The mouth of a mixer drum ends in a raw sheet edge, and it needs a rim. Users bang shovels and buckets on it while loading, and the mix pours over it when the drum is tipped, still turning.

The drum's front cone is of 2 mm steel and narrows toward the mouth at 20.4° to the axis. At its edge it is 416 mm inside; 1 mm back from the edge, its outside measures 421 mm. The rim must stiffen this edge, leave the 416 mm opening clear, and form no pocket where concrete can build up on its way out. It may stand forward of the edge by up to 40 mm, beyond which the mouth gets awkward to load. Surroundings: wet concrete, rain, sun. We build 1,500 drums yearly.

The rim is a hoop of 3 × 25 mm S235 strip. It is half as thick again as the cone, because it takes the knocks, and its 25 mm width makes the edge much stiffer than bare sheet.

Inside it measures 421.2 mm, so it slips just over the cone's outside. It laps the edge by 1 mm, which locates it for welding, and stands 24 mm forward. Mix flowing out meets a small step outward, never a ledge facing it, and the 416 mm opening stays clear.

The strip is cut by laser, about 1,330 mm long, rolled to one radius, and closed by a single seam with a 0.5 mm gap. A cylinder rolls more easily than a continuation of the cone, and its straight wall gives the pouring stream a clean edge. It is painted with the drum.

CAD program (CadQuery, mm):

```python
"""Mouth ring. Z runs along the drum's axis and out of the mouth, from the back of the drum's base; the cone's edge is at MOUTH_AT."""

import math
import cadquery as cq

SEAM_GAP = 0.5
MOUTH_AT = 697
RING_R = 210.6
RING_FROM = MOUTH_AT - 1
RING_T = 3
RING_WIDTH = 25

gap = math.degrees(SEAM_GAP / RING_R)
piece = (
    cq.Workplane("XZ")
    .moveTo(RING_R, RING_FROM)
    .rect(RING_T, RING_WIDTH, centered=False)
    .revolve(360 - gap, (0, 0, 0), (0, 1, 0))
    .rotate((0, 0, 0), (0, 0, 1), gap / 2)
)

result = piece
```
